- Case for the reducer that turns a robot vacuum's side brush. A lid with the motor closes it from above.
- Datum: the brush's axis on the chassis floor's top face; x to the left, y to the tail, z up.
- Gear axes (x, y) and tip radii: output (0, 0), 15.9; second (18.1, -7.5), 14.8; first (25.6, -23.9), 12.4. The motor pinion is at (38.2, -32.0).
- Gears run between z 2.4 and the lid at z 11.8. First and second turn on 2.5 mm pins whose lower ends lie at z 1.
- The output spindle runs in a bronze bush, 8 x 12 x 8, from z -5.8. The brush's hub starts at z -7.2.
- The chassis has a 16.4 mm hole on the brush's axis, with a 1 mm chamfer at its top, and two bosses with tops at z 8, at (29.5, 14) and (41.5, -3.5), for 2.9 mm screws.
- Jam torque 0.3 N·m at the output. Dust and hair all round.
- 200,000 a year.

The case must hold four axes in mesh while a jam pushes the output gear aside with 0.3 / (0.0154 × cos 20°) = 20.7 N. I mould it in PA6-GF30, which is stiff and keeps its shape beside a warm motor.

The wall follows the gears like a belt, 2 mm thick, with about 0.6 mm of air round the tips. The floor is 2.4 mm thick. The pins press into seats 1.4 mm deep, and the lid holds their other ends.

The bush is longer than the floor is thick, so a 16 mm boss hangs 6.8 mm down through the chassis. It ends 0.4 mm above the brush's hub, a narrow gap for hair. A shoulder at its end stops the bush.

Two ears, 2.2 mm thick, lie on the chassis bosses. Three further screw points outside the wall take the lid. A shallow ring in the floor clears the first gear's moulding gate.

The part in CadQuery (millimetres):

```python
"""Side gear case."""

import math
from itertools import groupby
import cadquery as cq

WALL = 2.2
DRAFT = 0.6
SHELF = 25  # top of the chassis floor over the ground; z 0 of this part
CLEAR = 3.3
PILOT_S = 1.75
BOSS_S = 5.2
BOSS_TOP = 33  # top of the chassis bosses over the ground, where the ears lie
LEAD_IN = 0.3  # chamfer of seats and bores


def polar(radius, angle, centre=(0, 0)):
    return centre[0] + radius * math.cos(math.radians(angle)), centre[1] + radius * math.sin(math.radians(angle))


def heading(a, b):
    return math.degrees(math.atan2(b[1] - a[1], b[0] - a[0]))


def swung(point, angle, centre=(0, 0)):
    return polar(math.dist(point, centre), heading(centre, point) + angle, centre)


def apex(a, from_a, b, from_b):
    """The point at these distances from a and b, to the right of the line from a to b."""
    span = math.dist(a, b)
    return polar(from_a, heading(a, b) - math.degrees(math.acos((from_a**2 + span**2 - from_b**2) / (2 * from_a * span))), a)


STAGES = ((0.5, 12, 48), (0.6, 12, 48), (0.7, 12, 44))
CENTRES = [m * (a + b) / 2 for m, a, b in STAGES]
CASE_FLOOR = 2.4
CASE_LID = 11.8
CASE_RADII = (14, 15, 17.5, 18.5)
CASE_WALL = 2
GEAR_PIN = 2.5
PIN_Z = (1, 13)
BUSH_END = -5.8
BUSH_LIP = BUSH_END - 1
GATE_R = 5
GATE_ROOM = 0.5
ARM_MOTOR = (-47.5, 15)
ARM_SECOND = polar(CENTRES[2], 145)
ARM_AXES = [ARM_MOTOR, apex(ARM_MOTOR, CENTRES[0], ARM_SECOND, CENTRES[1]), ARM_SECOND, (0, 0)]
SIDE_AXES = [swung((-x, y), -57.5) for x, y in ARM_AXES]
SIDE_LID_SCREWS, SIDE_SCREWS = [(13, 16.4), (45.5, -14), (56.8, -30)], [(29.5, 14), (41.5, -3.5)]
# where the sides of the lid screws' ears meet the case wall
EAR_CORNERS = [(9.4, 15.95), (14.1, 13.7), (42.9, -13.67), (46.26, -18.86), (51.53, -28.0), (52.07, -33.06)]


def hull(*circles, z=0):
    """The line of a belt round circles (x, y, radius), at height z."""
    ring = [c for c, _ in groupby(max(circles, key=lambda c: polar(c[0], k)[0] + polar(c[1], k)[1] + c[2]) for k in range(360))] if False else [
        c for c, _ in groupby(max(circles, key=lambda c: c[0] * math.cos(math.radians(k)) + c[1] * math.sin(math.radians(k)) + c[2]) for k in range(360))
    ]
    ring = ring[:-1] if ring[0] == ring[-1] else ring
    pairs = list(zip(ring, ring[1:] + ring[:1]))
    ways = [heading(a, b) - math.degrees(math.acos((a[2] - b[2]) / math.dist(a[:2], b[:2]))) for a, b in pairs]
    belt = cq.Workplane("XY", origin=(0, 0, z)).moveTo(*polar(ring[0][2], ways[-1], ring[0]))
    for (a, b), way, before in zip(pairs, ways, ways[-1:] + ways):
        middle = before + (way - before) % 360 / 2
        belt = belt.threePointArc(polar(a[2], middle, a), polar(a[2], way, a)).lineTo(*polar(b[2], way, b))
    return belt.close()


def slot(a, b, width, z=0):
    return hull((*a, width / 2), (*b, width / 2), z=z)


def turned(*profile, at=(0, 0)):
    """A profile of (r, z) turned about an upright axis."""
    return cq.Workplane("XZ").polyline(profile).close().revolve(360, (0, 0, 0), (0, 1, 0)).translate((*at, 0))


def case_outline(axes, inset=0.0, z=0):
    return hull(*[(*at, radius - inset) for at, radius in zip(axes, CASE_RADII)], z=z)


def case_ears(axes, screws, width, z=0):
    nearest = lambda at: min(zip(axes, CASE_RADII), key=lambda c: math.dist(at, c[0]) - c[1])[0]
    return [slot(at, polar(7, heading(at, nearest(at)), at), width, z) for at in screws]


def gear_tray(axes, screws):
    """The floor, walls and boss of a gear case."""
    case = case_outline(axes).extrude(CASE_LID, taper=DRAFT)
    for ear in case_ears(axes, screws, BOSS_S):
        case = case.union(ear.extrude(CASE_LID, taper=DRAFT))
    case = case.cut(case_outline(axes, CASE_WALL, CASE_LID).extrude(CASE_FLOOR - CASE_LID, taper=DRAFT))
    case = case.union(turned((0, 0), (8, 0), (7.9, BUSH_LIP), (0, BUSH_LIP)))

    # inside corners: round the floor, round the boss and beside the ears
    floor = case.edges().filter(lambda e: abs(e.Center().z - CASE_FLOOR) < 0.01).vals()
    boss = case.edges("%CIRCLE").filter(lambda e: abs(e.radius() - 8) < 0.01).vals()
    ears = [case.edges(cq.selectors.NearestToPointSelector((x, y, CASE_LID / 2))).val() for x, y in EAR_CORNERS]
    return case.newObject(floor + boss + ears).fillet(CASE_WALL / 2)


def tray_seats(case, axes, screws):
    """The holes of a gear case."""
    case = case.cut(turned((0, BUSH_LIP), (4.7, BUSH_LIP), (4.7, BUSH_END), (5.95, BUSH_END), (5.95, CASE_FLOOR - 0.4), (6.3, CASE_FLOOR), (0, CASE_FLOOR)))  # seat of an 8 x 12 x 8 bush

    # seats of the gear pins, with a lead-in at the mouth
    radius = (GEAR_PIN - 0.02) / 2
    for at in axes[1:3]:
        case = case.cut(turned((0, CASE_FLOOR), (radius + LEAD_IN, CASE_FLOOR), (radius, CASE_FLOOR - LEAD_IN), (radius, PIN_Z[0]), (0, PIN_Z[0]), at=at))

    # a ring in the case, in which the gate's vestige runs free
    inner, outer, lean = GATE_R - 1.7, GATE_R + 1.7, GATE_ROOM * math.tan(math.radians(10))
    bottom = CASE_FLOOR - GATE_ROOM
    case = case.cut(turned((inner, CASE_FLOOR), (outer, CASE_FLOOR), (outer - lean, bottom), (inner + lean, bottom), at=axes[1]))

    case = case.cut(cq.Workplane("XY").pushPoints(screws).circle(2.6 / 2).extrude(CASE_LID - 6, taper=DRAFT))
    return case.cut(cq.Workplane("XY").pushPoints(screws).circle(PILOT_S / 2).extrude(CASE_LID))


case = gear_tray(SIDE_AXES, SIDE_LID_SCREWS)
room = case_outline(SIDE_AXES, CASE_WALL / 2).extrude(CASE_LID)
for ear in case_ears(SIDE_AXES, SIDE_SCREWS, 7.6, BOSS_TOP - SHELF):
    case = case.union(ear.extrude(WALL).cut(room))
case = tray_seats(case, SIDE_AXES, SIDE_LID_SCREWS)
case = case.cut(cq.Workplane("XY").pushPoints(SIDE_SCREWS).circle(CLEAR / 2).extrude(CASE_LID))

result = case
```
